A robot stage locates our 25-wafer oven cassette by a 6 mm round crossbar, and we need 300 of these bars a year, one per cassette. The bar holds two 316L stainless steel ribs apart, their facing sides 58.5 mm either side of the centre plane; from each side a 4.2 mm bore runs outward through the 3.2 mm rib, then on as a shallow groove to an open window 4.75 mm from that side, its axis 3.8 mm below the rib faces, which alone may carry the cassette on the stage. Operators also lift by the bar, so it should take 100 N, square to the stage and spread over an 80 mm hand at mid-length, without permanent bending, on supporting posts 89.5 mm from the centre plane, and it must survive 20 to 400 °C, 0.1 mbar, HMDS vapour and washing in water or alcohol without trapping liquid.

The stage fixes the diameter at 6 mm, which leaves the bar's top 3.8 − 3 = 0.8 mm below the rib faces. I turn it from 316L bar: it withstands the oven, welds to the ribs and grows with them.

The shoulders are 117 mm apart, so they set the rib spacing. Beyond each is a 4.1 mm spigot, 0.1 mm under its bore. It is 4.75 mm long and ends at the window, so there is no blind hole. The 0.05 mm gap round it would still draw in liquid, and a weld at the window alone leaves that gap open at the rib. The weld must therefore run all round the shoulder, and on the outer side round the spigot where it leaves the rib, along both edges of the groove and across its end at the window. The shoulder bead stays under 0.8 mm, so that it does not stand above the rib faces. A 0.2 mm chamfer leads the spigot in.

The 100 N pull is not proven. If the posts act as hinges, the middle sees 50 × (89.5 − 20) / 21.2 = 164 MPa, just under a yield of about 170. The spigots, 31 mm inside the posts, see 50 × 31 / 6.77 = 229 MPa, as I don't count on the thin shoulder bead to take a share. Until a pull test shows that the posts are stiffer than hinges, I rate the bar at 50 N, which halves both figures.

The part in build123d (millimetres):

```python
"""H-bar rod."""

from build123d import *

SPIGOT_PLAY, EDGE_BREAK = 0.1, 0.2  # ends of rods and posts
ROD_HOLE = 4.2
RIB_X = 58.5
HBAR_WIDTH = 36
HBAR_WINDOW = 26.5
HBAR_D = 6
HBAR_ROD = (HBAR_D, 2 * RIB_X, ROD_HOLE, (HBAR_WIDTH - HBAR_WINDOW) / 2)  # spigots fill their seats up to the windows


def shouldered_rod(diameter, span, hole, spigot):
    """Shoulders at z = 0 and z = span, and a spigot beyond each."""
    with BuildPart() as rod:
        with Locations((0, 0, span / 2)):
            Cylinder(diameter / 2, span)
            Cylinder((hole - SPIGOT_PLAY) / 2, span + 2 * spigot)
        rims = rod.edges().filter_by(GeomType.CIRCLE).sort_by(Axis.Z)
        chamfer([rims[0], rims[-1]], EDGE_BREAK)
    return rod.part


result = shouldered_rod(*HBAR_ROD)
```
